A robot figure's head is two ABS half shells, 2.5 mm thick, that meet in an upright plane across the ears and are screwed only at the neck, so each side's seam needs something behind it that keeps the edges flush; that makes 400 a year. In the plane of the seam, the inside of the head is an arc of 88.5 mm radius about a lower centre, a straight side, and another such arc about a centre 86 mm higher. The shell is open 38 mm above the upper centre, and its neck begins 76 mm below the lower one, with the screws 94 mm below it. The rear half must come off for service.

The seam lies in one plane, so a flat strip cut to its curve can follow it all the way. It is routed from 8 mm ABS sheet, the shells' own material, so adhesive holds it well. A laser would melt and char so thick an edge, and ABS gives off hydrogen cyanide under it. Half its thickness, 4 mm, is bonded into the front half, and the rear half slips over the other 4 mm.

The outer edge runs 0.2 mm inside the shells at the seam, and 0.1 mm at the strip's two faces, where the round shells have begun to curve in. This leaves room for adhesive in front and lets the rear half slide on. The strip is 8 mm wide, stiff enough beside a 2.5 mm wall to line up both edges.

It starts 60 mm below the lower centre, short of the neck, where the screws hold the halves together anyway. It ends 36 mm above the upper centre, 2 mm below the open top. The two sides are alike, so one shape turned round does for both.

The part in CadQuery (millimetres):

```python
"""Head rib, drawn flat: x runs outward from the head's middle, y is the height above the robot's floor, with the lower centre at 1338, and z is the thickness."""

import cadquery as cq

GLUE = 0.2
RIB_T = 8
HEAD_R, HEAD_WALL, JAW_Z, BROW_Z, HEAD_TOP = 91, 2.5, 1338, 1424, 1462


def skull_section(inset):
    """Jaw, face and brow, in x and y, as thick as the rib; it runs on beyond both trimmed ends."""
    r = HEAD_R - inset
    return (
        cq.Workplane("XY")
        .center(0, (JAW_Z + BROW_Z) / 2)
        .slot2D(BROW_Z - JAW_Z + 2 * r, 2 * r, 90)
        .extrude(RIB_T)
    )


outer, inner = skull_section(HEAD_WALL + GLUE), skull_section(HEAD_WALL + GLUE + RIB_T)
trim = (
    cq.Workplane("XY")
    .box(HEAD_R, 2 * HEAD_R, RIB_T, centered=False)
    .translate((0, HEAD_TOP - 2 - 2 * HEAD_R, 0))
)
strip = outer.cut(inner).intersect(trim)

result = strip
```
